Each finger of an air-driven glove has a small hand valve, and this is the part that turns in it. Heights count from the air way's axis, which crosses the barrel at right angles through 2.1 mm ports. A silicone sleeve, 4 mm in bore and 5 mm long with a 1.05 mm wall, sits in a 6 mm gland that has its floor at -2.9 mm and is open at the barrel's top, 6 mm up. Below it a 4.4 mm bearing runs down to the barrel's end at -6.6 mm, with four grooves 0.2 mm deep at 90°, in line with the air way and square to it. The 8.4 mm top rim has a notch 2 mm deep and 190° long for a stop; anticlockwise from above, it runs from 50° before one port to 140° past it. The valve turns 90°, holds 120 kPa, clicks at both ends and survives 0.4 N m. It shows at a glance whether it is open. 150,000 are needed a year.

One acetal moulding does everything: it seals, clicks, stops and holds itself in. The stem is 4.2 mm, which squeezes the sleeve's wall from 1.05 to 0.9 mm, or 14%. A 2.1 mm port crosses it, with eased edges that ride over the silicone.

The handle is 21 mm long and parallel to the port, so it lies along the tube when open. A lug 100° wide runs in the 190° notch and leaves the quarter turn. At 0.4 N m it meets the rim with 110 N on about 2 mm², or 55 MPa, which is close to acetal's yield and worth a test.

The tail is slit into two prongs with 0.5 mm hooks that snap in behind the barrel. They bend over 3.8 mm, at about 6% strain. Each prong also carries a nib 0.15 mm proud of the bearing, which clicks into the grooves. It is so low that the hooks stay caught while the plug turns. The hub is cored from above, to avoid a thick lump.

The model, in CadQuery:

```python
"""Valve plug."""

import math
import cadquery as cq

DRAFT = 1
BARREL_D = 8.6
BARREL_TOP = 6
BARREL_END = -6.6
HANDLE_L = 21
HANDLE_W = 3.6
HANDLE_H = 3.2
HUB_TOP = 10
VALVE_BORE, STEM_D, PORT_D, PLAY, GLAND_Z, JOURNAL_Z, LUG_ANGLE, LUG_H = 6, 4.2, 2.1, 0.2, -2.9, 4, 100, 2
SEAL_L = 5
HOOK, HOOK_W, HOOK_L, PRONG_GAP, NIB, NIB_L = 0.5, 2.6, 1.5, 2, 0.15, 0.7


def way(degrees, radius):
    return radius * math.cos(math.radians(degrees)), radius * math.sin(math.radians(degrees))


def turned(points):
    """A body of revolution about Z from (r, z) corners."""
    return cq.Workplane("XZ").polyline(points).close().revolve(360, (0, 0, 0), (0, 1, 0))


def sector(start, end, radius, height):
    corners = [(0, 0), *(way(start + (end - start) * k / 4, radius) for k in range(5))]
    return cq.Workplane("XY").polyline(corners).close().extrude(height)


def nibs(tip, height):
    """V-shaped ribs round the plug's tail, out to the radius tip."""
    return (
        cq.Workplane("XY")
        .polyline([
            (0.08, tip), (-0.08, tip), (-0.78, tip - 0.7), (-0.78, 0.7 - tip),
            (-0.08, -tip), (0.08, -tip), (0.78, 0.7 - tip), (0.78, tip - 0.7),
        ])
        .close()
        .extrude(height)
    )


def hub_core():
    return turned([(0, JOURNAL_Z + 1), (1.4, JOURNAL_Z + 1), (1.9, HUB_TOP), (0, HUB_TOP)])


stem, journal, hub = STEM_D / 2, (VALVE_BORE - PLAY) / 2, BARREL_D / 2 - 0.1
shoulder, catch, crest = BARREL_TOP + PLAY / 2, BARREL_END - PLAY, (STEM_D + PLAY) / 2 + HOOK

lug = (
    cq.Workplane("XY", origin=(0, 0, shoulder))
    .circle(hub)
    .circle(journal - 0.1)
    .extrude(PLAY / 2 - LUG_H)
    .intersect(sector(90 - LUG_ANGLE / 2, 90 + LUG_ANGLE / 2, BARREL_D, HUB_TOP))
)
body = turned([
    (0, catch - HOOK_L), (stem - 0.3, catch - HOOK_L), (crest, catch - 0.4), (crest, catch), (stem, catch),
    (stem, JOURNAL_Z), (journal, JOURNAL_Z + 0.1), (journal, shoulder),
    (hub, shoulder), (hub, HUB_TOP - 0.6), (hub - 0.5, HUB_TOP - 0.1), (0, HUB_TOP),
])
handle = (
    cq.Workplane("YZ", origin=(0, 0, HUB_TOP - 0.5 - HANDLE_H / 2))
    .placeSketch(cq.Sketch().rect(HANDLE_W, HANDLE_H).vertices().fillet(0.8))
    .extrude(HANDLE_L / 2, both=True, taper=DRAFT)
    .faces("<X or >X")
    .edges()
    .fillet(0.5)
)
plug = body.union(lug).union(handle).cut(hub_core())

# each prong's nib climbs out of its groove at about 45 N mm, and is so low that the hook stays caught
plug = plug.union(nibs((STEM_D + PLAY) / 2 + NIB, PLAY + NIB_L).translate((0, 0, catch)))

# the port's edges are eased, so that they ride over the sleeve
easing = turned([(0, stem - 0.7), (PORT_D / 2 - 0.05, stem - 0.7), (PORT_D / 2 + 0.2, stem), (0, stem)])
for angle in (-90, 90):
    plug = plug.cut(easing.rotate((0, 0, 0), (0, 1, 0), angle))

# the port, and the slot between the two prongs that snap in behind the barrel
port = cq.Workplane("YZ").circle(PORT_D / 2).extrude(BARREL_D, both=True)
slot = (
    cq.Workplane("YZ")
    .center(0, GLAND_Z - 0.1 - SEAL_L)
    .slot2D(2 * SEAL_L, PRONG_GAP, 90)
    .extrude(BARREL_D, both=True)
)
flats = (
    cq.Workplane("XY", origin=(0, 0, BARREL_END))
    .pushPoints([(side * (HOOK_W + STEM_D) / 2, 0) for side in (-1, 1)])
    .box(STEM_D, BARREL_D, 2 * HOOK_L + 1)
)

result = plug.cut(port).cut(slot).cut(flats)
```
